Two rolling loops of flat cable meet on this moving part of a needle drive. It hangs under a side plate whose underside is z = 0 and inner face x = 0, with M3 threads at x = 4, y = -10 and 16.

The first loop has its other run on a fixed plane at y = -54 and must keep a 27 mm radius, so it is held on the plane y = 0, at x = 76.5, z = 26, by a clamp 24 x 8 mm with M3 screws 17 mm apart. The second, rolling along y, starts flat on z = 0 at x = 17.5, y = 12, under a clamp 16 x 6 mm with M2.5 screws 10.5 mm apart, and at the end of its roll lies flat as far as y = -16.3. A fixed wall stands at x = 90, and a fixed plate, which starts at x = 16 and runs toward that wall, comes up to z = -6. The cable pushes with 5 N at most; the part travels at 200 mm/s. Make 800 a year.

The two cables need two faces square to each other, one flat and one upright, with little load on either. That is one sheet with one bend. I take 5052, which bends without cracking, 3 mm thick with a 3 mm inner radius, cut by laser.

The thickness comes from the threads: both clamps screw straight into the sheet, and 3 mm gives an M3 six turns. It also keeps the lower face at z = -3, halfway to the plate below. The heads of the M3 screws under the tray reach z = -6, but they end at x = 6.75, short of that plate.

The tray is 28 mm wide and 40 mm long, so the second loop's flat run always has metal under it as it rolls. The bend covers only x = 30 to 54, past the tray, and the upright then reaches out to x = 88.5, 1.5 mm short of the fixed wall. It is 18 mm high at its tip and 20.6 mm where it leaves the bend. 5 N on the 22.5 mm beyond the bend gives about 3.6 MPa there.

CAD program (FreeCAD, mm):

```python
"""Ribbon arm."""

import FreeCAD as App
import Part
from FreeCAD import Vector
from math import sin, tan

NY = Vector(0, -1, 0)
NZ = Vector(0, 0, -1)
THREADS = {2: (0.4, 2.4, 3.8, 1.5, 4.4), 2.5: (0.45, 2.9, 4.5, 2, 5), 3: (0.5, 3.4, 5.5, 2.5, 6.2), 4: (0.7, 4.5, 7, 3, 7.6)}
TRAVEL = 160
LIFT_X, LIFT_Z = -34, 40
LIFT_W = 40
SIDE_BOTTOM = -26
SIDE_STEP = 1.5
RIBBON_X = 62.5
RIBBON_CLAMP, RIBBON_CLAMP_SCREWS, RIBBON_FIXED_Z = (24, 8, 4), 17, 120
RIBBON_MOVING_Z = RIBBON_FIXED_Z - TRAVEL / 2
RIBBON_ARM_AT = Vector(LIFT_X + LIFT_W / 2, 68, LIFT_Z + SIDE_BOTTOM)  # the back of its wall and the top of its tray
RIBBON_ARM_T, RIBBON_ARM_R, RIBBON_ARM_BEND, RIBBON_ARM_TOPS = 3, 3, (30, 54), (19, 31)
TRAY_X, TRAY_Y, TRAY_SCREWS = (-SIDE_STEP, 26.5), (-18, 22), [(4, -10), (4, 16)]
LOOP_X = 3.5
LOOP_CLAMP_SCREWS = 10.5
LOOP_SEAT = Vector(LOOP_X, 80, RIBBON_ARM_AT.z)


def tapped(m, at, way, depth):
    """Cutters for tapped through holes: their mouths, the way into the metal, and their depth."""
    mouth = m + 0.4  # diameter of the chamfer
    return [Part.makeCylinder(m / 2, depth, p, way).fuse(Part.makeCone(mouth / 2, 0, mouth / 2, p, way)) for p in at]


def outline(*corners):
    """A face through corners (u, v) or (u, v, radius)."""
    points = [Vector(c[0], c[1], 0) for c in corners]
    bends = []
    for i, p in enumerate(points):
        if len(corners[i]) == 2:
            bends.append((p, p, p))
            continue
        radius = corners[i][2]
        back = (points[i - 1] - p).normalize()
        ahead = (points[(i + 1) % len(points)] - p).normalize()
        half = back.getAngle(ahead) / 2
        reach = radius / tan(half)
        middle = p + (back + ahead).normalize() * (radius / sin(half) - radius)
        bends.append((p + back * reach, middle, p + ahead * reach))
    edges = []
    for i, (first, middle, last) in enumerate(bends):
        if len(corners[i]) == 3:
            edges.append(Part.Arc(first, middle, last).toShape())
        edges.append(Part.LineSegment(last, bends[(i + 1) % len(bends)][0]).toShape())
    return Part.Face(Part.Wire(edges))


def about(middle, width):
    return middle - width / 2, middle + width / 2


RIBBON_SEAT = Vector(RIBBON_X, RIBBON_ARM_AT.y, RIBBON_MOVING_Z) - RIBBON_ARM_AT
LOOP_CLAMP_SEAT = LOOP_SEAT - RIBBON_ARM_AT
RIBBON_ARM_HOLES = {"clamp": tapped(3, [Vector(x, 0, RIBBON_SEAT.z) for x in about(RIBBON_SEAT.x, RIBBON_CLAMP_SCREWS)], NY, RIBBON_ARM_T),
                    "loop clamp": tapped(2.5, [LOOP_CLAMP_SEAT + Vector(x, 0, 0) for x in about(0, LOOP_CLAMP_SCREWS)], NZ, RIBBON_ARM_T)}


def tray_outline():
    """The flat that the second loop rolls on, up to the bend."""
    (left, right), (front, back), (start, end), root = TRAY_X, TRAY_Y, RIBBON_ARM_BEND, RIBBON_ARM_R
    return outline((left, front, 2), (right, front, 2), (right, root + 3, 1.5), (start, root + 3, 1.5), (start, root), (end, root), (end, back - 10, 3), (start, back, 3), (left, back, 2))


def ribbon_wall_outline():
    """The upright above the bend: u is x, v is z."""
    (start, end), (low, high), root, tip = RIBBON_ARM_BEND, RIBBON_ARM_TOPS, RIBBON_ARM_R, RIBBON_SEAT.x + RIBBON_CLAMP[0] / 2
    face = outline((start, root), (end, root), (end, root + 5, 3), (tip, root + 10, 3), (tip, high, 2), (end + 6, high, 3), (start, low, 3))
    return face.rotated(Vector(0, 0, 0), Vector(1, 0, 0), 90)


(start, end), radius, sheet = RIBBON_ARM_BEND, RIBBON_ARM_R, RIBBON_ARM_T
tray = tray_outline().extrude(NZ * sheet)
wall = ribbon_wall_outline().extrude(NY * sheet)

# the bend turns the wall's lower edge down into the tray
root = Part.Face(Part.makePolygon([
    Vector(start, -sheet, radius),
    Vector(start, 0, radius),
    Vector(end, 0, radius),
    Vector(end, -sheet, radius),
    Vector(start, -sheet, radius),
]))
bend = root.revolve(Vector(start, radius, radius), Vector(1, 0, 0), 90)

arm = tray.multiFuse([bend, wall]).removeSplitter()
screws = [Part.makeCylinder(THREADS[3][1] / 2, sheet, Vector(x, y, 0), NZ) for x, y in TRAY_SCREWS]
arm = arm.cut(screws)
for holes in RIBBON_ARM_HOLES.values():
    arm = arm.cut(holes)

result = arm
Part.show(result)
```
